- Latches a plug on a round shroud; a thumb push releases it.
- Datum: plug's front face x = 0, shroud's axis y = z = 0; the thumb pushes along +y.
- Shroud: 20.5 outside; groove 18 in diameter, x 4.1 to 7.3. On mating, its bevelled rim pushes the latch aside from the front.
- Housing slot: x 4.3 to 9.5, z −19.6 to −9, ending at y = 10.5, guides at z −16 and −10.8 near its end, and a window above for the latch. Thumb opening 8 × 11.6, centred at x = 6, z = −14.3, floor at y = −8.5.
- Front wall's window, y −2.6 to 1.6, z −16.2 to −13.6, can stop the return.
- Spring: 3.2 outside, 10.5 long when fitted, seated at y = 11.3, x = 6.9, z = −13.4.
- Stroke 2.5; 150 N pull on the latch, 100 N on the thumb face.
- 200 matings, −40 to 125 °C, V-0; 100,000 a year.

Thumb pad, slider, latch and retainer are one moulding in glass-filled PA6 V0, so only the spring is added.

The catch is 2.7 thick and sits on the far side of the shroud, so that a push moves it outwards. Its edge is an arc of 10.5 radius set 1.7 off the axis. At rest it overlaps the rim by up to 1.15 mm; at 150 N, on the 4.3 mm² left when the play is taken up, that is 35 MPa. A second arc clears the rim by 0.4 mm after the 2.5 mm stroke. A ramp on the front lets the rim push the button in on mating.

The slider is 5 × 5 and bored for the spring. Its end and the pad's back both take the 100 N. A tongue 9.8 long and 0.8 thick carries a 0.8 barb that snaps into the front wall's window and stops the return. The 7.4 × 11 pad has two grip grooves and a sunk padlock.

The model, in build123d:

```python
"""Button."""

from math import hypot
from build123d import *

DRAFT = 0.5
PLAY = 0.1  # a side, at the narrow end of a moulded fit
EDGE, BLEND = 0.3, 0.6  # small chamfers and roundings
SHROUD_D = 20.5
PLUG_L = 22
LEG_X = PLUG_L / 2
BUTTON_X, BUTTON_Z, BUTTON_L, BUTTON_H, BUTTON_R = 6, -14.3, 7.4, 11, 1
BUTTON_FACE, BUTTON_BACK, STROKE, CROWN, CROWN_H = -14, -11, 2.5, 0.5, 4.5
GRIP_L, GRIP_W, GRIP_DEPTH, GRIP_ZS = 5.2, 0.7, 0.3, (-10.4, -11.8)
LOCK_X, LOCK_Z, LOCK_L, LOCK_H, LOCK_LINE, SHACKLE_R = 5.6, -16.4, 3, 3.5, 0.4, 1.2
SLIDER_XS, SLIDER_H, SLIDER_END, HEEL_L = (4.4, 9.4), 10.4, 8, 1.5
CATCH_T, CATCH_TOP, CATCH_END, CATCH_R, CATCH_REACH, CATCH_SPARE = 2.7, -5.5, 9.8, 10.5, 1.7, 0.4
RAMP_L, RAMP_H = 1.9, 0.8
TONGUE_L, TONGUE_W, TONGUE_T, TONGUE_GAP, BARB_L, BARB_H = 9.8, 2, 0.8, 1, 1.4, 0.8
SPRING_D = 3.2
SPRING_L = 10.5
SPRING_SEAT = 0.8
SLIDER_X, SLIDER_T = sum(SLIDER_XS) / 2, SLIDER_XS[1] - SLIDER_XS[0]
SLIDER_TOP, HEEL_Z = BUTTON_Z + SLIDER_H / 2, BUTTON_Z - SLIDER_H / 2
LIFT = CATCH_TOP - SLIDER_TOP
SLIDER_BOTTOM = HEEL_Z + LIFT
BARB_Y = BUTTON_BACK + TONGUE_L - BARB_L
SLOT_END = SLIDER_END + STROKE
SPRING_Y, SPRING_Z = SLOT_END + SPRING_SEAT, SLIDER_BOTTOM + SLIDER_T / 2


def outline(*points, plane=Plane.XZ):
    """A face with these corners."""
    with BuildSketch(plane) as sketch:
        with BuildLine():
            Polyline(*points, close=True)
        make_face()
    return sketch.sketch


def block(xs, ys, zs):
    """A box between these limits."""
    low, high = zip(*map(sorted, (xs, ys, zs)))
    return Solid.make_box(*(Vector(high) - Vector(low)), Plane(low))


def across(y):
    """The XZ plane at y; its normal points to the button's side."""
    return Plane.XZ.offset(-y)


front, tip, top = SLIDER_XS[0], BUTTON_BACK + TONGUE_L, BUTTON_Z + BUTTON_H / 2
with BuildPart() as pad:
    with BuildSketch(across(BUTTON_BACK)):
        with Locations((BUTTON_X, BUTTON_Z)):
            RectangleRounded(BUTTON_L, BUTTON_H, BUTTON_R)
    extrude(amount=BUTTON_BACK - BUTTON_FACE, taper=DRAFT)
    with BuildSketch(Plane.YZ):
        with BuildLine():
            crown = TangentArc((BUTTON_FACE, top - CROWN_H), (BUTTON_FACE + CROWN, top), tangent=(0, 1))
            Polyline(crown @ 1, (BUTTON_FACE - 1, top), crown @ 0)
        make_face()
    extrude(amount=LEG_X, mode=Mode.SUBTRACT)
    flat, curved = (set(face.edges()) for face in pad.faces().sort_by(Axis.Y)[:2])
    fillet(list(flat ^ curved), BLEND)
with BuildPart() as part:
    # Catch: it lies in the shroud's groove, and clears the rim when pressed
    with BuildSketch(Plane.YZ.offset(front)):
        Polygon((BUTTON_BACK, SLIDER_BOTTOM), (SLIDER_END, SLIDER_BOTTOM), (SLIDER_END, SLIDER_TOP), (CATCH_END, SLIDER_TOP),
                (CATCH_END, CATCH_TOP), (0, CATCH_TOP), (0, SLIDER_TOP), (BUTTON_BACK, SLIDER_TOP), align=None)
        for y, radius in ((-CATCH_REACH, CATCH_R), (-STROKE, SHROUD_D / 2 + CATCH_SPARE)):
            with Locations((y, 0)):
                Circle(radius, mode=Mode.SUBTRACT)
    extrude(amount=CATCH_T)
    # Ramp: the rim meets only its top, where it pushes the button in rather than down
    with BuildSketch(Plane.YZ.offset(front)):
        with Locations((RAMP_H - CATCH_REACH, 0)):
            Circle(CATCH_R)
    extrude(amount=CATCH_T * hypot(1, RAMP_H / RAMP_L), dir=Vector(RAMP_L, -RAMP_H).normalized(), mode=Mode.SUBTRACT)
    # Slider with spring bore, heel and barbed tongue
    add(block(SLIDER_XS, (BUTTON_BACK, SLIDER_END), (SLIDER_BOTTOM, SLIDER_BOTTOM + SLIDER_T)))
    add(block(SLIDER_XS, (BUTTON_BACK, tip + TONGUE_GAP), (SLIDER_BOTTOM, SLIDER_BOTTOM + TONGUE_W + TONGUE_GAP)), mode=Mode.SUBTRACT)
    heel = block(SLIDER_XS, (BUTTON_BACK, BUTTON_BACK + HEEL_L), (HEEL_Z, SLIDER_BOTTOM - TONGUE_GAP))
    add(heel.chamfer(BLEND, None, [heel.edges().group_by(Axis.Z)[0].sort_by(Axis.Y)[-1]]))
    extrude(outline((front, BUTTON_BACK), (front + TONGUE_T, BUTTON_BACK), (front + TONGUE_T, tip), (front, tip), (front - BARB_H, BARB_Y + EDGE),
                    (front - BARB_H, BARB_Y), (front, BARB_Y), plane=Plane.XY.offset(SLIDER_BOTTOM)), TONGUE_W, dir=(0, 0, 1))
    with BuildSketch(across(SPRING_Y)):
        with Locations((SLIDER_X, SPRING_Z)):
            Circle(SPRING_D / 2 + PLAY)
    extrude(amount=SPRING_L, mode=Mode.SUBTRACT)
    # Crowned thumb pad with two grip grooves and a sunk open padlock
    add(pad.part)
    with BuildSketch(across(BUTTON_FACE)):
        with Locations([(BUTTON_X, z) for z in GRIP_ZS]):
            Rectangle(GRIP_L, GRIP_W)
    extrude(amount=-GRIP_DEPTH - CROWN / 2, mode=Mode.SUBTRACT)
    with BuildSketch(across(BUTTON_FACE)):
        with Locations((LOCK_X + LOCK_L / 2 + LOCK_LINE, LOCK_Z)):
            Circle(SHACKLE_R)
            Circle(SHACKLE_R - LOCK_LINE, mode=Mode.SUBTRACT)
            Rectangle(SHACKLE_R, SHACKLE_R, align=(Align.MAX, Align.MAX), mode=Mode.SUBTRACT)
        with Locations((LOCK_X, LOCK_Z)):
            RectangleRounded(LOCK_L, LOCK_H, 2 * LOCK_LINE)
            RectangleRounded(LOCK_L - 2 * LOCK_LINE, LOCK_H - 2 * LOCK_LINE, LOCK_LINE, mode=Mode.SUBTRACT)
            Circle(LOCK_LINE)
    extrude(amount=-GRIP_DEPTH, mode=Mode.SUBTRACT)

result = part.part
```
